This is the visible, mirror-bright top and side of a desk globe's round foot, 40,000 a year, and it must stay within a 150 mm circle. Measured up from the desk, a 16 mm post stands on its centre at 19.5 mm, and an M6 screw on the axis clamps it between the post and a steel disc below, 116 mm across and 4 mm thick, with 2,500 N. It also hides a plastic tray whose underside is at 1.5 mm and whose rim is 134.2 mm across at 10.5 mm; it must clear the desk, and a hand may press on it with 50 N.

The disc gives the weight and backs the middle, so the cover can be a thin skin. I use 0.6 mm DC01 drawing steel, drawn once, trimmed and pierced, then polished and chromed.

It is 136 mm across. Inside the skirt that leaves 134.8 mm, or 0.3 mm a side round the tray's rim. The skirt ends 2 mm above the desk, which hides all but the lowest 0.5 mm of the tray's side and keeps the metal off the polish.

The flat top runs out to a radius of 59.3 mm, so the 58 mm disc lies fully against it. A bevel 8 mm wide and 6 mm high leads down to the skirt. Both corners have a 2 mm outer radius, 1.4 mm inside, which is over twice the sheet and suits a single draw. The skirt is straight, so it leaves the die without an undercut. The centre hole is 6.6 mm, to clear the M6 screw.

CAD program (CadQuery, mm):

```python
"""Base cover."""

import cadquery as cq

M6_CLEAR = 6.6
BASE_R, BASE_H = 68, 19.5
BEVEL_W, BEVEL_H, BEVEL_FILLET = 8, 6, 2
COVER_T, SKIRT_GAP = 0.6, 2  # from the desk; the tray's underside is lower, at 1.5
COVER_LINE = [(0, BASE_H), (BASE_R - BEVEL_W, BASE_H), (BASE_R, BASE_H - BEVEL_H), (BASE_R, SKIRT_GAP)]

cover = (
    cq.Workplane("XZ")
    .polyline(COVER_LINE + [(0, SKIRT_GAP)])
    .close()
    .revolve(360, (0, 0, 0), (0, 1, 0))
    .edges("%CIRCLE and (not <Z)")
    .fillet(BEVEL_FILLET)
    .faces("<Z")
    .shell(-COVER_T)
    .faces(">Z")
    .workplane(origin=(0, 0, BASE_H))
    .hole(M6_CLEAR)
)

result = cover
```
